Two of these tie the end walls of a lift-off nut basket together along its top, so 12,000 a year. People will also grab one in the middle to lift the basket, 230 N when brim full.

The end walls are plastic, with round sockets of 27.4 mm bore, each with a 6.6 mm hole through the middle of its floor. The socket floors are 476 mm apart. One 3.2 mm blind rivet enters each socket from above, 6.5 mm from its floor, and should fix the distance between the walls. The basket is used in rain and sun, and every gram is carried by hand.

The tube is a handle and a spacer, so it wants to be light, round and smooth. Aluminium 6063-T6, 26.9 mm outside with a 1.6 mm wall, drops into the 27.4 mm sockets with room for the powder coat.

Lifted in the middle, it carries 230 × 476 / 4 = 27 Nm. On a section of 759 mm³ that is 36 MPa, far below yield.

It is 475.4 mm long, 0.3 mm clear of each socket floor. The rivets, not the tube's ends, then set the distance between the walls, and a slightly long cut doesn't force them apart. Each end has a 3.3 mm rivet hole through the upper wall only, 6.2 mm from the end, and the rivet sets inside the tube.

Extruded tube is sawn, coated and drilled.

The model, in CadQuery:

```python
"""Basket tube, along z from the middle of its length, with y up.

The webs are the end walls at the socket floors, WEB thick. SIDE_Z runs to the middle of that thickness, and RIVET_IN is measured back from there.
"""

import cadquery as cq

WEB = 3
PIPE = 26.9  # outside diameter of DN20 pipe
THIN_WALL = 1.6
SIDE_Z = 239.5
TUBE_L = 2 * SIDE_Z - WEB - 0.6  # clear of both webs: its rivets space the sides
RIVET_HOLE = 3.3
RIVET_IN = 8

tube = (
    cq.Workplane("XY")
    .circle(PIPE / 2)
    .circle(PIPE / 2 - THIN_WALL)
    .extrude(TUBE_L / 2, both=True)
)
rivet_holes = (
    cq.Workplane("XZ", origin=(0, PIPE / 2, 0))
    .pushPoints([(0, way * (SIDE_Z - RIVET_IN)) for way in (1, -1)])
    .circle(RIVET_HOLE / 2)
    .extrude(PIPE / 2)
)

result = tube.cut(rivet_holes)
```
